An arbor for small work is built up on one centring piece, which this brief covers. Heights count from the table's face, positive outward. Below the face is a Morse 2 socket, 17.78 mm at the face and narrowing by 0.04995 mm per mm. An M10 drawbolt comes up from behind, with its tip 47 mm below the face, and pulls with 10 kN. Above the face, a flange with a 25 mm bore has to be centred and to rest at a height of 9 mm, without the table's face carrying any of the load. An M12 stud stands on the axis with its lower end 5 mm below the face, and a nut on it clamps flange and work down with 8.3 kN. We make 25 a year.

Two pulls meet in this piece, and neither should disturb the taper's seat. I turn it in one setting from 42CrMo4, so that the taper and the pilot for the flange share one axis.

The taper runs 64 mm down, to 14.6 mm at its end. The head is 24.97 mm across and starts 2 mm above the table's face, so only the taper decides where the shank sits. The flange drops over the head and rests on its top, at 9 mm. The nut's clamping force therefore closes on the head and doesn't pull on the taper.

The M12 thread is 17 mm deep, which gives the stud 14 mm of grip and leaves 2.7 mm of steel around the thread in the taper. The M10 thread is 24 mm deep and catches 17 mm of the drawbolt. About 18 mm stays solid between the two holes.

The model, in CadQuery:

```python
"""Taper shank."""

import cadquery as cq

PITCH = {3: 0.5, 4: 0.7, 5: 0.8, 6: 1.0, 8: 1.25, 10: 1.5, 12: 1.75}
TAP_DRILL = {3: 2.5, 4: 3.3, 5: 4.2, 6: 5.0, 8: 6.8, 10: 8.5, 12: 10.2}
TAP_RUN_OUT = 2.5  # pitches of drilled hole under a tap
POINT = 0.3  # height of a 118 degree drill point, in diameters
LEAD_IN = 0.5
TAPER_D, TAPER_RATE = 17.78, 0.04995  # Morse taper 2
SHANK_L, SHANK_PILOT_D, SHANK_NECK, SHANK_TOP, DRAWBOLT_TAP, STUD_TAP = 64, 25, 2, 9, 24, 17
SPIGOT_FIT = 0.03
CENTRE_D = 12


def about_z(*points):
    """Solid turned about Z from a half section through (diameter, z) points."""
    return cq.Workplane("XZ").polyline([(d / 2, z) for d, z in points]).close().revolve(360, (0, 0), (0, 1))


def drill_depth(size, depth):
    return round(depth + TAP_RUN_OUT * PITCH[size], 1)


def tapped(size, depth):
    core, bottom = TAP_DRILL[size], drill_depth(size, depth)
    return about_z((0, 0), (size, 0), (size, -depth), (core, -depth), (core, -bottom), (0, -bottom - POINT * core))


def taper_d(depth):
    return TAPER_D - TAPER_RATE * depth


c, pilot = LEAD_IN, SHANK_PILOT_D - SPIGOT_FIT
shank = about_z((0, SHANK_TOP), (pilot - 2 * c, SHANK_TOP), (pilot, SHANK_TOP - c), (pilot, SHANK_NECK), (taper_d(-SHANK_NECK), SHANK_NECK),
                (taper_d(SHANK_L - c), c - SHANK_L), (taper_d(SHANK_L) - 2 * c, -SHANK_L), (0, -SHANK_L))
shank = shank.cut(tapped(CENTRE_D, STUD_TAP).translate((0, 0, SHANK_TOP)))
shank = shank.cut(tapped(10, DRAWBOLT_TAP).rotate((0, 0, 0), (1, 0, 0), 180).translate((0, 0, -SHANK_L)))

result = shank
```
